Dust must stay in a waste screen where the large pieces leave it, yet the pieces have to get out. Design the closure that hangs there. Heights count from the foot of the hood's end frame, on the centre line. The frame is 1,400 mm wide at the foot and slopes in at 45 degrees to 840 mm wide, 280 mm up. It takes M6 screws at 257.5 mm height, at 0 and ±125, ±250 and ±375 mm, and three on each slope, at (±446, 223), (±535, 135) and (±623, 46) mm. Under their heads goes a second frame of the same shape, 3 mm thick, which clamps the closure. Side walls stand 1,267 mm apart. Bolt heads on their end flanges reach up to 150 mm below the foot. The chute's floor passes 593 mm below the foot, and the discs of the last rotor turn 75 mm behind the closure. On site, the cover of the conveyor that takes the pieces away guards the chute's mouth. Waste passes at up to 50 t/h, 16 hours a day. One per screen, 20 a year.

Something has to give way when a tall piece comes through and then fall back. Soft PVC sheet, 3 mm thick, does both, and a clear one lets the operator see the flow.

The top follows the frame, with thirteen 7 mm holes for its screws. The sheet stays 1,400 mm wide below the foot, so it laps the wall flanges by 67 mm on each side and closes the edges. The hem hangs 145 mm below the foot, 5 mm above the bolt heads, and low pieces pass under it. That leaves 448 mm open down to the chute's floor, where dust gets out and an arm can reach the discs. The curtain alone therefore neither keeps the dust in nor guards the rotor: the soft strips give way to an arm too. A longer curtain is no cure: an arm would still part its strips, and they would hang in front of the discs, which could catch them. Before the screen runs, the conveyor's cover must therefore enclose the whole mouth, and this is asked of its designer: 1,410 mm wide inside and, at the curtain, 873 mm high, from the top of the frame down to the chute's floor, with its sides closed from there down to the conveyor. No strip reaches further out than the 403 mm from the top screws to the hem, so the cover leaves 450 mm clear in front of the curtain. It must also be so long that nobody can reach the discs from its open end.

Seven slits make eight strips. The six inner ones are 137 mm wide, so a piece lifts only the strips it touches. The slits rise 350 mm from the hem and stop about 50 mm below the top row of screws, with round ends so that no tear starts there. They are 3.2 mm wide and are routed with the outline.

The part in FreeCAD (millimetres):

```python
"""Curtain."""

import FreeCAD as App
import Part
from FreeCAD import Vector
from math import cos, radians, sin, sqrt

HOOD_T = 2.28
CURTAIN_T = 3
M6_HOLE = 7
FLANGE_X = 700
TOP_Z = 1730
HOOD_RISE = 280
ARCH_W = 45
ARCH_SCREW_PITCH = 125
CURTAIN_Z, STRIPS, STRIP_W, SLIT_W, SLIT_H = 1585, 8, 140, 3.2, 350
HOOD_FOOT_X = FLANGE_X - ARCH_W * sqrt(2)  # the sides slope at 45 degrees
HOOD_H = HOOD_RISE - ARCH_W


def spaced(count, pitch):
    return [(k - (count - 1) / 2) * pitch for k in range(count)]


def polar(radius, angle):
    return Vector(radius * cos(radians(angle)), radius * sin(radians(angle)), 0)


SLOPE_MID = Vector(HOOD_FOOT_X - HOOD_H / 2, HOOD_H / 2 + HOOD_T / 2, 0)
ARCH_SCREWS = ([(x, HOOD_RISE - ARCH_W / 2) for x in spaced(7, ARCH_SCREW_PITCH)]
               + [(s * p.x, p.y) for s in (-1, 1) for d in spaced(3, ARCH_SCREW_PITCH)
                  for p in [SLOPE_MID + polar(ARCH_W / 2, 45) + polar(d, 135)]])


def slit(x, hem):
    """A round-ended slit, open at the hem."""
    r, z = SLIT_W / 2, -CURTAIN_T
    low, high = hem - SLIT_W, hem + SLIT_H
    a, b = Vector(x - r, low, z), Vector(x + r, low, z)
    c, d = Vector(x + r, high, z), Vector(x - r, high, z)
    outline = Part.Wire([
        Part.LineSegment(a, b).toShape(),
        Part.LineSegment(b, c).toShape(),
        Part.Arc(c, Vector(x, high + r, z), d).toShape(),
        Part.LineSegment(d, a).toShape(),
    ])
    return Part.Face(outline).extrude(Vector(0, 0, 2 * CURTAIN_T))


hem, top = CURTAIN_Z - TOP_Z, FLANGE_X - HOOD_RISE
outline = [(-FLANGE_X, hem), (FLANGE_X, hem), (FLANGE_X, 0), (top, HOOD_RISE), (-top, HOOD_RISE), (-FLANGE_X, 0)]
points = [Vector(x, y, -CURTAIN_T / 2) for x, y in outline]
curtain = Part.Face(Part.makePolygon(points + points[:1])).extrude(Vector(0, 0, CURTAIN_T))

holes = [Part.makeCylinder(M6_HOLE / 2, 2 * CURTAIN_T, Vector(x, y, -CURTAIN_T)) for x, y in ARCH_SCREWS]
slits = [slit(x, hem) for x in spaced(STRIPS - 1, STRIP_W)]
curtain = curtain.cut(holes + slits)

result = curtain
Part.show(result)
```
